This ring clamps the shoulder gear of a robot arm to its base and holds the stops that limit the arm's swing. Heights count from the top of the gear's flange.
- Gear: flange Ø147, twelve M5 screws evenly on Ø132, one of them at the front; its Ø115 body rises to 13 above the flange.
- Arm: a neck of Ø93 to 94 turns inside the ring, down to 14. The arm's underside is at 29.
- A Ø20 bumper under the arm, 73 from the axis, reaches down to 17. It must meet a stop just past ±152° from the front.
- The machine builder must be able to choose smaller ranges by moving the stops.
- Stop load: 250 N m of drive torque.
- The base below is Ø157. The ring is in view, indoors.
- 1,500 a year.

Everything here is round about one axis, so the ring is turned from C45 hollow bar, then drilled, tapped and chrome plated. It is Ø157 to match the base and 15 high. The Ø115 bore fits the gear's body, and above it a Ø100 bore leaves 3 mm round the arm's neck. A Ø120 shroud rises to 25 and covers most of the gap under the arm.

The bumper passes only 2 mm above the ring, so the M5 heads are sunk in counterbores 6 deep. Ten M10 threads lie 70 from the axis, between those counterbores. Bolts at ±168° meet the bumper at 153.7°; the others give 120.7, 90.7, 60.7 and 30.7°.

At the stop, 250 N m is 3.6 kN on a bolt head. That is why I want a steel thread, 12 mm engaged. A crash at full speed may still bend the bolt, which is then replaced.

The part in CadQuery (millimetres):

```python
"""Top ring."""

import math
import cadquery as cq

FRONT = -90  # the base looks along -y
CLEAR = {3: 3.4, 4: 4.5, 5: 5.5, 6: 6.6, 10: 11}
LEAD_IN = 0.5  # the Ø115 bore ends this far above the gear's output face, which lies at 14
RING_D, RING_Z, RING_TOP, SHROUD_D, SHROUD_TOP = 157, 287, 302, 120, 312
RING_BORE, RING_CBORE, RING_CBORE_DEPTH = 100, 9.5, 6
STOP_R1, STOP_ANGLES1 = 70, (168, 135, 105, 75, 45)  # J1 stop bolts, M10: at the end of travel, and the threads that they move to for a smaller range
SHOULDER_FLANGE_T, SHOULDER_PCD, SHOULDER_SCREW, SHOULDER_BODY, SHOULDER_OUT_Z = 11, 132, 5, 115, 25
REDUCER_SCREWS = 12


def polar(r, degrees):
    return r * math.cos(math.radians(degrees)), r * math.sin(math.radians(degrees))


def circle_of(pcd, count, start=0):
    return [polar(pcd / 2, start + 360 * k / count) for k in range(count)]


STOPS1 = [polar(STOP_R1, FRONT + side * angle) for angle in STOP_ANGLES1 for side in (-1, 1)]


def turned(profile):
    """A body of revolution about z from (diameter, z) corners."""
    return (
        cq.Workplane("XZ")
        .polyline([(d / 2, z) for d, z in profile])
        .close()
        .revolve(360, (0, 0, 0), (0, 1, 0))
    )


RING_H, SHROUD_H, RING_PILOT_H = RING_TOP - RING_Z, SHROUD_TOP - RING_Z, SHOULDER_OUT_Z - SHOULDER_FLANGE_T + LEAD_IN
RING_OUTSIDE = [(SHROUD_D - 1, SHROUD_H), (SHROUD_D, SHROUD_H - 0.5), (SHROUD_D, RING_H), (RING_D - 1, RING_H), (RING_D, RING_H - 0.5), (RING_D, 0.5), (RING_D - 1, 0)]
RING_INSIDE = [(SHOULDER_BODY + 1, 0), (SHOULDER_BODY, 0.5), (SHOULDER_BODY, RING_PILOT_H), (RING_BORE, RING_PILOT_H), (RING_BORE, SHROUD_H)]

ring = (
    turned(RING_OUTSIDE + RING_INSIDE)
    .copyWorkplane(cq.Workplane("XY", origin=(0, 0, RING_H)))
    .pushPoints(circle_of(SHOULDER_PCD, REDUCER_SCREWS))
    .cboreHole(CLEAR[SHOULDER_SCREW], RING_CBORE, RING_CBORE_DEPTH)
    .pushPoints(STOPS1)
    .hole(10)
)

result = ring
```
